Please design the front cover of a desktop robot's torso. It hides the battery and leads, carries a round lamp and takes the push of students' hands.

Positions are from the torso's centre: across, forward, and up from the hip roll axes.
- Side plates: outer faces at ±52, reaching 19 forward, with M2 threads 14 forward at heights 44 and 79.
- The frame's front face is 20.5 forward and its top is at height 87; the cover should finish level with it.
- Battery tray: out to ±44.2, with feet to ±51 against the frame, forward to 39.2, heights 28.8 to 85.2.
- Lamp: a 28.5 mm ring that passes through the front at height 63.5, on two M2 screws 35 apart. It needs 3.8 mm behind the cover.
- Leads leave the frame at heights 19 to 30, within ±15.
- Hip brackets turn about ±32.5, height 0, staying below 15 in front.

Stay within 50 mm forward. Quantity: 500 a year.

Depth comes first. The tray ends 39.2 mm forward and the lamp needs 3.8 mm, so the cover's inside face lies at 43.8 and its outside at 45. That leaves 0.8 mm behind the lamp.

The cover bears only hand pressure, so it is 1.2 mm aluminium 5052, laser-cut and bent, with no mould to pay for. Two 45° facets join the front, 82 mm wide, to sides that lap the side plates as far back as 10.5 mm. The screws at 14 mm then have 3.5 mm of edge. A flange at height 87 covers the top, with a V-shaped collar in the middle of its bend. Two halves that stayed 14 mm apart all the way back to the frame would leave the battery open to view and to dropped screws. They are therefore joined across the middle, from 41 mm forward to the flange's rear edge, so that only the collar's notch stays open. The notch ends 1.6 mm behind the bend and 1.8 mm ahead of the tray.

The lower edge runs to a point at height 13.5. It covers the leads in the middle and rises towards the sides, well clear of the hip brackets. The lamp's hole is 29 mm, 0.5 mm over the ring. Small notches keep the top's bends apart from the facets'.

CAD program (FreeCAD, mm):

```python
"""Chest cover. Shield-shaped front, two facets, sides that lap the side plates, and a top with a V collar.
x runs across, y up from the hip roll axes, and z rearward from the front's outside face, 45 mm forward of the torso's centre."""

import FreeCAD as App
import Part
from FreeCAD import Vector
from math import radians, sin, sqrt, tan

SHEET = 1.5
SKIN = 1.2
M2_CLEAR = 2.4
SERVO_H = 38
HORN_FACE = 6
HOLDER_W = SERVO_H + 2 * SHEET  # depth of the frame, over its front and rear sheets
YOKE_REACH = 24.5
SHOULDER_X = 81
TORSO_TOP = 87
PITCH_SERVO_X = SHOULDER_X - YOKE_REACH - HORN_FACE - SERVO_H / 2
FRAME_X, FRAME_Y = PITCH_SERVO_X + HOLDER_W / 2, HOLDER_W / 2  # outside of the frame
COVER_SCREWS_Y = 14
COVER_SCREWS_Z = (44, 79)
CHEST_Y, CHEST_X, CHEST_TIP, CHEST_CORNER, CHEST_SIDE_BOTTOM, COLLAR_W, COLLAR_DEPTH = -45, 41, 13.5, 28.5, 33.5, 14, 4
COVER_X, COVER_LAP_Y, SEAM = FRAME_X + SKIN, 10.5, 0.4
LIGHT_Z = 63.5
LIGHT_D = 28.5
LIGHT_SCREWS = 35


def contour(*corners, holes=()):
    """A sheet, SKIN thick, with an outline through corners (x, y) or (x, y, radius), less round holes (x, y, diameter)."""
    points = [Vector(c[0], c[1], 0) for c in corners]
    bends = []  # start, middle and end of each corner
    for i, c in enumerate(corners):
        p = start = middle = end = points[i]
        if len(c) == 3:
            radius = c[2]
            u = (points[i - 1] - p).normalize()
            v = (points[(i + 1) % len(points)] - p).normalize()
            half = u.getAngle(v) / 2
            start, end = p + u * (radius / tan(half)), p + v * (radius / tan(half))
            middle = p + (u + v).normalize() * (radius / sin(half) - radius)
        bends.append((start, middle, end))
    edges = []
    for i, (start, middle, end) in enumerate(bends):
        edges.append(Part.LineSegment(bends[i - 1][2], start).toShape())
        if len(corners[i]) == 3:
            edges.append(Part.Arc(start, middle, end).toShape())
    shape = Part.Face(Part.Wire(edges)).extrude(Vector(0, 0, SKIN))
    for x, y, d in holes:
        shape = shape.cut(Part.makeCylinder(d / 2, SKIN + 2, Vector(x, y, -1)))
    return shape


def tab(x0, x1, length, radius=1, holes=()):
    """A plain flange with rounded tips."""
    return contour((x0, 0), (x1, 0), (x1, length, radius), (x0, length, radius), holes=holes)


def flange(part, edge, span, angle, outline):
    """Add an edge flange to part; returns the part and the flange's placement.
    edge is the placement of the flange's outside corner: x runs along the edge, y out of the sheet, and the fold goes toward +z.
    The flange runs over span. outline: x as along the edge, y from the outside corner."""
    setback, length = 2 * SKIN * tan(radians(angle) / 2), span[1] - span[0]
    trim = Part.makeBox(length, setback + SKIN, SKIN, Vector(span[0], -setback, 0))
    section = Part.Face(Part.makePolygon([
        Vector(span[0], -setback, 0),
        Vector(span[1], -setback, 0),
        Vector(span[1], -setback, SKIN),
        Vector(span[0], -setback, SKIN),
        Vector(span[0], -setback, 0),
    ]))
    bend = section.revolve(Vector(0, -setback, 2 * SKIN), Vector(1, 0, 0), angle)
    flat = outline.cut(Part.makeBox(400, 10, SKIN + 2, Vector(-200, setback - 10, -1)))
    plane = edge * App.Placement(Vector(0, 0, 0), App.Rotation(Vector(1, 0, 0), angle))
    part = part.cut(trim.transformed(edge.toMatrix()))
    part = part.fuse([bend.transformed(edge.toMatrix()), flat.transformed(plane.toMatrix())])
    return part.removeSplitter(), plane


def cover_lid(x0, face_x, depth):
    """Half the top of the cover, following its facet; behind the collar's notch it runs to the middle."""
    facet, start = COVER_X - face_x, 2 * SKIN
    return contour((0, COLLAR_DEPTH), (x0, COLLAR_DEPTH), (x0, 0), (face_x + start, 0), (face_x + start, start),
                   (COVER_X, facet, 2), (COVER_X, depth - SEAM, 1), (0, depth - SEAM))


facet, wall_top, bend_top = COVER_X - CHEST_X, TORSO_TOP - SKIN - SEAM, TORSO_TOP - 3 * SKIN
slant, lap = facet * sqrt(2), -CHEST_Y - facet

# a relief notch where the top's bend meets a facet's
chest = contour((0, CHEST_TIP), (CHEST_X - SKIN, CHEST_CORNER), (CHEST_X, CHEST_CORNER), (CHEST_X, bend_top),
                (CHEST_X - 2 * SKIN, bend_top, 0.5), (CHEST_X - 2 * SKIN, TORSO_TOP),
                (COLLAR_W / 2, TORSO_TOP), (COLLAR_W / 2, TORSO_TOP - 2 * SKIN), (0, TORSO_TOP - 4.5),
                holes=[(LIGHT_SCREWS / 2, LIGHT_Z, M2_CLEAR)])

top_edge = App.Placement(Vector(0, TORSO_TOP, 0), App.Rotation())
chest, _ = flange(chest, top_edge, (COLLAR_W / 2, CHEST_X - 2 * SKIN), 90,
                  cover_lid(COLLAR_W / 2, CHEST_X, -CHEST_Y - FRAME_Y))

facet_edge = App.Placement(Vector(CHEST_X, 0, 0), App.Rotation(Vector(0, 0, 1), -90))
chest, bevel = flange(chest, facet_edge, (-bend_top, -CHEST_CORNER), 45,
                      contour((-CHEST_CORNER, 0), (-wall_top, 0), (-wall_top, slant), (-CHEST_SIDE_BOTTOM, slant),
                              (-CHEST_SIDE_BOTTOM, slant - SKIN), (-CHEST_CORNER, SKIN)))

side_edge = bevel * App.Placement(Vector(0, slant, 0), App.Rotation())
chest, _ = flange(chest, side_edge, (-wall_top, -CHEST_SIDE_BOTTOM), 45,
                  tab(-wall_top, -CHEST_SIDE_BOTTOM, lap - COVER_LAP_Y,
                      holes=[(-z, lap - COVER_SCREWS_Y, M2_CLEAR) for z in COVER_SCREWS_Z]))

chest = chest.fuse(chest.mirror(Vector(0, 0, 0), Vector(1, 0, 0))).removeSplitter()
chest = chest.cut(Part.makeCylinder((LIGHT_D + 0.5) / 2, SKIN + 2, Vector(0, LIGHT_Z, -1)))

result = chest
Part.show(result)
```
